Front cover and handhold of a tape magazine that slides out of a rack machine.

- Datum: the middle of the cover's outer face; x to the side, y up, depth rearward.
- It mounts on an upright plastic wall, 84 wide, whose face lies 23 mm deep. The wall has 3.4 mm holes at x = ±31, y = -17 and 26.
- Covers repeat every 85 mm in height. Neighbours stand 62 mm from the middle on one side and 60 on the other.
- An operator pulls with four fingers, up to 50 N, and pushes the magazine home with a palm anywhere on the face, also up to 50 N.
- Office or computer room; it must resist flame, and look clean from the front.
- Eight per machine, 16,000 a year.

At 16,000 a year this is a moulding, in flame-retardant PC-ABS with 2.5 mm walls. It measures 117 x 82, which leaves 3 mm between covers.

A protruding handle would catch sleeves, so the grip is a pocket, 80 x 17 and 19.5 deep, with a 1 mm chamfer round its mouth. Behind the face its upper side is open over 68 mm, so the fingers curl up and pull on the back of the skin. That opening also runs out to the rear, so the two mould halves can shut against each other there and no slide is needed.

Four bosses reach the wall at 23 mm and take screws from behind, so none show. The upper pair stands at y = 26, above the fingers' room.

Two upright ribs at x = ±38 stop 0.5 mm short of the wall. A hard push bends the face until they touch, and then passes through them instead of through the bosses alone.

CAD program (CadQuery, mm):

```python
"""Magazine front."""

import cadquery as cq

T = 1
WALL_Y = 4
FRONT_Y, FRONT_DEPTH, SKIN, DRAFT = -20, 22, 2.5, 0.55
COVE, ROOT = 1.25, 0.6  # inside corners between the walls, and at the roots of ribs and bosses
DOOR_W = 117
DOOR_H = 82
POCKET_W, POCKET_H, POCKET_R, POCKET_DRAFT = 80, 17, 2, 3
DOOR_RIB, DOOR_BOSSES = 38, [(x, z) for x in (-31, 31) for z in (-17, 26)]


def block(width, height, r, z, depth, draft):
    """A drafted block with rounded corners, whose sizes hold at z."""
    outline = cq.Sketch().rect(width, height).vertices().fillet(r)
    return cq.Workplane("XY", origin=(0, 0, z)).placeSketch(outline).extrude(depth, taper=draft)


def floor_edges(x, y):
    """Selects the edges on the inner face whose centres lie within the given ranges."""
    return cq.selectors.BoxSelector((x[0], y[0], -SKIN - 0.01), (x[1], y[1], -SKIN + 0.01))


seat = WALL_Y - T - FRONT_Y

# cover
front = block(DOOR_W, DOOR_H, 1.5, -FRONT_DEPTH, FRONT_DEPTH, 1).faces(">Z").edges().fillet(0.8)
room = (
    block(DOOR_W - 2 * SKIN, DOOR_H - 2 * SKIN, COVE + 0.5, -FRONT_DEPTH, FRONT_DEPTH - SKIN, 1)
    .faces(">Z").edges().fillet(COVE)
)
front = front.cut(room)

# walls of the grip pocket
pocket_x, pocket_y = POCKET_W / 2 + SKIN, POCKET_H / 2 + SKIN
front = front.union(
    block(2 * pocket_x, 2 * pocket_y, POCKET_R + SKIN, -SKIN, SKIN - FRONT_DEPTH, POCKET_DRAFT)
)
front = front.edges(
    floor_edges((-pocket_x - 0.1, pocket_x + 0.1), (-pocket_y - 0.1, pocket_y + 0.1))
).fillet(COVE)

for x in (-DOOR_RIB, DOOR_RIB):  # a hard push on the face passes through these to the wall behind
    rib = (
        cq.Workplane("XY", origin=(x, 0, -SKIN))
        .rect(1.5, DOOR_H - 2 * SKIN + 1)
        .extrude(SKIN + 0.5 - seat, taper=DRAFT)
    )
    front = front.union(rib)
    front = front.edges("|Y").edges(floor_edges((x - 1, x + 1), (-DOOR_H / 2, DOOR_H / 2))).fillet(ROOT)

# grip pocket
grip_pocket = (
    block(POCKET_W, POCKET_H, POCKET_R, 0, SKIN - FRONT_DEPTH, POCKET_DRAFT)
    .faces("<Z").edges().fillet(0.8)
)
front = front.cut(grip_pocket)
fingers = (
    cq.Workplane("XY", origin=(0, (POCKET_H / 2 - 1.3 + POCKET_H) / 2, -FRONT_DEPTH))
    .rect(POCKET_W - 12, POCKET_H / 2 + 1.3)
    .extrude(FRONT_DEPTH - SKIN, taper=DRAFT)
)
front = front.cut(fingers)  # the fingers curl up behind the face
front = (
    front.faces(">Z")
    .edges(cq.selectors.BoxSelector((-pocket_x, -pocket_y, -0.1), (pocket_x, pocket_y, 0.1)))
    .chamfer(1)
)

# bosses
bosses = (
    cq.Workplane("XY", origin=(0, 0, -SKIN))
    .pushPoints(DOOR_BOSSES)
    .circle(6.4 / 2)
    .extrude(SKIN - seat, taper=0.6)
)
front = front.union(bosses)
front = (
    front.edges("%CIRCLE")
    .filter(lambda e: abs(e.Center().z + SKIN) < 0.01 and abs(e.radius() - 6.4 / 2) < 0.01)
    .fillet(ROOT)
)
pilots = (
    cq.Workplane("XY", origin=(0, 0, -seat))
    .pushPoints(DOOR_BOSSES)
    .circle(2.3 / 2)
    .extrude(seat - SKIN, taper=DRAFT)
)
front = front.cut(pilots)

result = front
```
